- Leads released gas out of a cryopump's case to a relief valve on a side arm. Datum: the outer face of the case's end plate, on the riser's axis.
- End plate: 304L, 10 mm thick, with a 14 mm hole.
- Side arm: 304L, 11.9 mm outside, 8 mm bore. Its axis is 62 mm above the datum, square to the riser, and its flat end stops 4 mm from the riser's axis.
- Both joints must be vacuum tight.
- The pump may stand with its inlet up. Melt water and charcoal dust then lie on the plate's inner face and must stay out of the valve.
- A cold shield lies 14 mm beyond that inner face; stay at least 3 mm away from it.
- Outside, a 22 mm boss, 20 mm high, stands 36 mm away, centre to centre.
- Sees 1e-9 mbar inside with atmosphere outside, then gas below 20 kPa gauge at up to 70 °C.
- Yearly need: 300.

Gas must turn a corner here without a leak, and water must not follow it. The riser is turned from 304L bar and welded to plate and arm; the arm's socket is counterbored on a mill.

A 13.9 mm spigot passes through the plate and stands 5 mm proud inside, as a dam against melt water. That leaves 9 mm to the cold shield. The 16 mm body forms a shoulder on the plate, which sets the arm's height.

The 10 mm bore is blind and ends 70 mm above the plate, just past the arm, so no plug has to be welded in. The bar stays solid from there to its top at 88 mm.

The arm's socket is 12 mm across and its floor lies 4 mm off the axis. It therefore cuts a 6 mm wide window into the bore, and the floor left on both sides stops the arm. About 43 mm² opens into the arm's 50 mm².

CAD program (FreeCAD, mm):

```python
"""Relief riser."""

import FreeCAD as App
import Part
from FreeCAD import Vector

END_T = 10
RELIEF_ARM_Z, RELIEF_ARM_D, ARM_SEAT = 62, 12, 4  # the arm's end lies ARM_SEAT off the riser's axis
STANDPIPE = -END_T - 5  # with the inlet up, melt water and dust stay out of the relief valve

radius = 16 / 2
foot = Part.makeCylinder(13.9 / 2, -STANDPIPE, Vector(0, 0, STANDPIPE))
body = Part.makeCylinder(radius, 88)
inside = Part.makeCylinder(10 / 2, 70 - STANDPIPE, Vector(0, 0, STANDPIPE))
arm = Part.makeCylinder(RELIEF_ARM_D / 2, radius, Vector(ARM_SEAT, 0, RELIEF_ARM_Z), Vector(1, 0, 0))

riser = foot.fuse(body).removeSplitter()
riser = riser.cut(inside).cut(arm)

result = riser
Part.show(result)
```
